- Spreads the light of a row of LEDs in a robot's nose, and fills the window in its 2 mm aluminium shell.
- Datum: window centre, on the shell's inner face; y sideways, z up.
- Window: 359.2 × 38.2 mm, corners 5.6. The lens should be flush with the shell outside; a black mask is glued on there.
- Six M3 studs point inward from the shell at y 0 and ±150, z ±25, each with a collar of 4.5 mm.
- Two brackets, 16 mm wide, hang behind the shell at y ±100 and reach down to z 24.
- The LED board and a foam seal of 330 × 41 mm lie behind it.
- -10 to 40 °C, sun and rain; 300 a year.

Opal acrylic scatters the light and stands the sun. At 300 a year I mill it from sheet.

It is a stepped plate. The front step, 358 × 37 mm, stands 2 mm proud and so ends flush with the shell. Behind it a flange of 368 × 62 mm, 3 mm thick, laps the window's edge, carries the stud holes and gives the foam a flat face.

Heat sets the play. Acrylic grows about 47 millionths per kelvin more than aluminium. Over 30 K that moves a stud hole 150 mm from the middle by 0.21 mm, and the step's end by 0.25. The holes are 5.5 mm, which leaves 0.5 mm round each collar, and the step has 0.6 mm all round.

Two notches in the top edge, 24 mm wide and down to z 23, clear the brackets.

The model, in CadQuery:

```python
"""Lamp lens, drawn flat about the window's centre: x is sideways (the brief's y), y is up (the brief's z), and z points outward from the shell's inner face."""

import cadquery as cq

DECK_Z = 328
SHEET = 2
STUD_HOLE = 5.5  # clears the collar of an M3 weld stud, and the lens's growth with heat
TAB_W = 16
TAB_DOWN = 15
END_TABS = (-100, 100)
LAMP_Z = 289
LAMP_L = 358
LAMP_H = 37
LAMP_R = 5
LENS_L = 368
LENS_H = 62
LENS_T = 3
LAMP_STUDS = [(y, z) for y in (-150, 0, 150) for z in (-25, 25)]

tab_notches = (
    cq.Workplane("XY")
    .pushPoints([(y, DECK_Z - LAMP_Z) for y in END_TABS])
    .rect(TAB_W + 8, 2 * TAB_DOWN + 2)
    .extrude(-LENS_T)
    .edges("|Z")
    .fillet(4)
)

window = (
    cq.Workplane("XY")
    .rect(LAMP_L, LAMP_H)
    .extrude(SHEET)
    .edges("|Z")
    .fillet(LAMP_R)
)

lens = (
    cq.Workplane("XY")
    .rect(LENS_L, LENS_H)
    .extrude(-LENS_T)
    .edges("|Z")
    .fillet(LAMP_R)
    .cut(tab_notches)
    .copyWorkplane(cq.Workplane("XY"))
    .pushPoints(LAMP_STUDS)
    .hole(STUD_HOLE)
    .union(window)
)

result = lens
```
